- Hides the gap where a humanoid's neck enters its torso, and keeps things from dropping in.
- Datum: the torso's top rim, z up along the neck's axis.
- Neck: a plain aluminium tube 62 mm across that ends at z = 40. It turns ±60° in the torso. Four countersunk M3 screws sit round it at z = 36, and must stay within reach.
- Torso: a round opening of 66 mm in a nearly flat top, which doesn't turn. The cover may not rub on it.
- The head nods above, and comes down to about z = 50 in front.
- No load but a knock by hand. Indoors, black.
- Number: 200 a year.

The gap is 2 mm all round between a tube that turns and a rim that stands still. A skirt fixed to the tube can cover it without touching the rim.

At 200 a year it is sintered in PA12 and painted. The walls are about 2 mm, and 3 mm at the collar's lower end, enough for a part that carries nothing.

The top 10 mm is a straight collar of 62.3 mm bore, glued to the tube; the 0.15 mm gap all round is for the glue. It ends at z = 32, just under the heads of the tube's screws, so the neck can be taken apart with the cover in place.

Below, the skirt flares in two steps, to 70 and then 80 mm. The hem overlaps the opening by 7 mm on each side, so one can't look or drop a screw straight in. It stops 2 mm above the torso's rim, which keeps it clear as the neck turns.

The model, in build123d:

```python
"""Neck cover."""

import math
from functools import cache
from build123d import *

def on(base, local):
    """The plane local, carried by the plane base."""
    return Plane(base.location * local.location)


def closed(arcs):
    """A face bounded by arcs (start, middle, end) or points, joined by straight lines."""
    with BuildSketch(mode=Mode.PRIVATE) as sketch:
        with BuildLine():
            for arc, following in zip(arcs, arcs[1:] + arcs[:1]):
                if len(arc) == 3:
                    ThreePointArc(*arc)
                if (arc[-1] - following[0]).length > 1e-6:
                    Line(arc[-1], following[0])
        make_face()
    return sketch.sketch.face()


def corner_arcs(corners, z=0):
    points, arcs = [Vector(c[0], c[1], z) for c in corners], []
    for k, (p, corner) in enumerate(zip(points, corners)):
        radius = corner[2] if len(corner) > 2 else 0
        a, b = (points[k - 1] - p).normalized(), (points[(k + 1) % len(points)] - p).normalized()
        half = math.acos(max(-1, min(1, a.dot(b)))) / 2
        run = radius / math.tan(half)
        arcs.append((p + a * run, p + (a + b).normalized() * (radius / math.sin(half) - radius), p + b * run) if radius else (p,))
    return arcs


def outline(corners):
    """A polygon of corners (u, v) or (u, v, radius)."""
    return closed(corner_arcs(corners))


def bevelled(profile):
    """The points (radius, z) of a profile of corners (diameter, z) or (diameter, z, chamfer)."""
    points, corners = [Vector(p[0] / 2, p[1]) for p in profile], []
    for k, p in enumerate(points):
        ends = [p + (points[(k + i) % len(points)] - p).normalized() * profile[k][2] for i in (-1, 1)] if len(profile[k]) > 2 else [p]
        corners += [(e.X, e.Y) for e in ends]
    return corners


def turned(profile, plane=Plane.XY, mode=Mode.ADD):
    revolve(on(plane, Plane.XZ) * outline(bevelled(profile)), Axis(plane.origin, plane.z_dir), mode=mode)


FORE_SLEEVE = (62, 54, 59)


@cache
def make_neck_cover():
    """A skirt on the neck's tube; it ends under the tube's screws. Drawn upside down: z points down, from an origin 19 mm below the torso's rim."""
    top, hem, inside = -51, -21, FORE_SLEEVE[0] + 0.3
    with BuildPart() as cover:
        turned([(inside, top), (66, top, 0.8), (70, top + 16), (80, hem), (76, hem), (66.5, top + 16), (inside, top + 10)])
    return cover.part


result = make_neck_cover()
```
